A treat toy's body swings on its axle and has to right itself with a full load of food. For that it needs a weight with a moment of at least 2,750 g mm below the axle.

The room for it, from the middle of the axle (X along it, −Y front, Z up): inside a ball of 35.3 radius, below z = −20, between x = ±28.3 and behind y = −21.5. The weight sits centred at y = 1. Moulded ribs cradle it from below and above, and a self-adhesive foam pad of 25 x 12 mm goes on its top.

Washing water reaches it. It must not be harmful if a pet ever breaks the toy open. We need 100,000 a year, at the lowest cost that does the job.

The moment counts, so the metal should lie as low as it can. The piece is a disc 44 across and 13.8 high. Its underside is domed to a radius of 34.5 and follows the bottom of the room.

In steel its 15.1 cm³ weigh 119 g, with the centre 26 below the axle: 3,090 g mm against the 2,750 needed. Die-cast zinc of the same shape would give only about 2,600. Brass would pass but costs far more, and lead is out of the question near pets.

A cropped slug of cold-heading steel is upset in one blow in a dished die, which wastes almost nothing. The edges are rounded by 1.5. The top stays flat for the pad. Zinc plating protects it from washing water.

CAD program (CadQuery, mm):

```python
"""Ballast. A steel slug, upset cold in a dished die. Drawn about its own upright axis, which stands at y = 1 in the toy."""

import math
import cadquery as cq

BALLAST_D, BALLAST_H, BALLAST_DOME, BALLAST_EDGE = 44.0, 13.8, 34.5, 1.5
BALLAST_TOP = BALLAST_H - BALLAST_DOME


def leg(hypotenuse, other):
    return math.sqrt(hypotenuse**2 - other**2)


def ballast_section():
    """Half of it, as (radius, z): the radius from its own axis, z from the middle of the axle."""
    r = BALLAST_D / 2
    return (
        cq.Workplane("XZ")
        .moveTo(0, -BALLAST_DOME)
        .threePointArc((r / 2, -leg(BALLAST_DOME, r / 2)), (r, -leg(BALLAST_DOME, r)))
        .lineTo(r, BALLAST_TOP)
        .lineTo(0, BALLAST_TOP)
        .close()
    )


slug = (
    ballast_section()
    .revolve(360, (0, 0), (0, 1))
    .faces("%CYLINDER")
    .edges("%CIRCLE")
    .fillet(BALLAST_EDGE)
)

result = slug
```
